- Last gear in the drive that swings a pair of track flippers through 210 degrees at 19 deg/s. Two per robot, 300 a year.
- It must turn at half the speed of its pinion: module 2, 16 teeth, profile shift +0.4, axis 48 mm away.
- Datum: the shoulder of its hub, z = 0. The gear case begins at z = 13.5. The pinion's teeth reach from -0.3 to 13.3.
- It sits on a tolerance ring for a 47 mm bore, 10 wide, from z = 1.8 to 11.8. The hub is 46.96 across on both sides of the ring.
- The ring drives it by friction. Above 100 N m the gear must slip on the ring's outside, again and again, without wearing loose.
- Rated torque is 75 N m. It runs greased inside a closed hull.

Half the pinion's speed means 32 teeth. The pinion's shift of +0.4 is matched by -0.4 here, which keeps the centres at 48 mm and makes the outside diameter 66.4 mm. At the slip torque the teeth carry 100 / 0.032 = 3.1 kN, so I choose 16MnCr5, hobbed and case-hardened.

The hard case serves the bore as well: the ring slides there when it slips, and a soft bore would score and change the slip torque. The bore is ground to 47 mm after hardening, because the ring's grip depends on that diameter.

The face is 13 mm wide, which leaves 0.5 mm to the gear case and keeps the gear within the pinion's teeth. Between bore and tooth roots 5.2 mm of steel remain, so the gear is a plain ring with no web or keyway.

The part in FreeCAD (millimetres):

```python
"""Flipper gear. Here z counts from the hull's middle, so the shoulder of the hub lies at z = 74.5."""

import math
import FreeCAD as App
import Part
from FreeCAD import Vector


def polar(r, angle):
    return Vector(r * math.cos(math.radians(angle)), r * math.sin(math.radians(angle)), 0)


FLIPPER_M = 2
FLIPPER_TEETH = 32
FLIPPER_SHIFT = 0.4
FLIPPER_GEAR_Z = (74.5, 87.5)
SLIP_D = 47
EDGE = 0.5
BACKLASH = 0.06


def turned(diameter, bore, start, end):
    """A ring along z. Its corners get a lead-in chamfer."""
    base = Vector(0, 0, start)
    ring = Part.makeCylinder(diameter / 2, end - start, base).cut(Part.makeCylinder(bore / 2, end - start, base))
    return ring.makeChamfer(EDGE, [e for e in ring.Edges if isinstance(e.Curve, Part.Circle)])


def tooth_gap(module, count, shift=0, backlash=BACKLASH, tip=1.05):
    """One gap of an involute gear, 20 degrees, on +x."""
    pressure, pitch = math.radians(20), module * count / 2
    base, over, root = pitch * math.cos(pressure), pitch + module * (tip + shift), pitch - module * (1.25 - shift)

    def half(r):
        angle = math.acos(min(1, base / r))
        thick = module * (math.pi / 2 + 2 * shift * math.tan(pressure)) - backlash
        return 180 / count - math.degrees(thick / 2 / pitch + math.tan(pressure) - pressure - math.tan(angle) + angle)

    # The root lies below the base circle, so each flank starts with a radial line
    radii = (root, base, (base + over) / 2, over)
    right, left = [[polar(r, side * half(r)) for r in radii] for side in (-1, 1)]
    outline = [
        Part.Arc(right[0], polar(root, 0), left[0]),
        Part.LineSegment(left[0], left[1]),
        Part.Arc(left[1], left[2], left[3]),
        Part.Arc(left[3], polar(over, 0), right[3]),
        Part.Arc(right[3], right[2], right[1]),
        Part.LineSegment(right[1], right[0]),
    ]
    return Part.Face(Part.Wire([curve.toShape() for curve in outline]))


def hobbed(blank, start, end, module, count, shift=0):
    """Cuts all gaps, with a tooth on +x."""
    gap = tooth_gap(module, count, shift=shift).extrude(Vector(0, 0, end - start))
    gap.translate(Vector(0, 0, start))
    gaps = [gap.rotated(Vector(0, 0, 0), Vector(0, 0, 1), i * 360 / count) for i in range(count)]
    # The blank's seam on +x falls into a gap, then half a pitch brings a tooth there
    return blank.cut(gaps).rotated(Vector(0, 0, 0), Vector(0, 0, 1), 180 / count)


gear = turned(FLIPPER_M * (FLIPPER_TEETH + 2 - 2 * FLIPPER_SHIFT), SLIP_D, *FLIPPER_GEAR_Z)
gear = hobbed(gear, *FLIPPER_GEAR_Z, FLIPPER_M, FLIPPER_TEETH, -FLIPPER_SHIFT)

result = gear
Part.show(result)
```
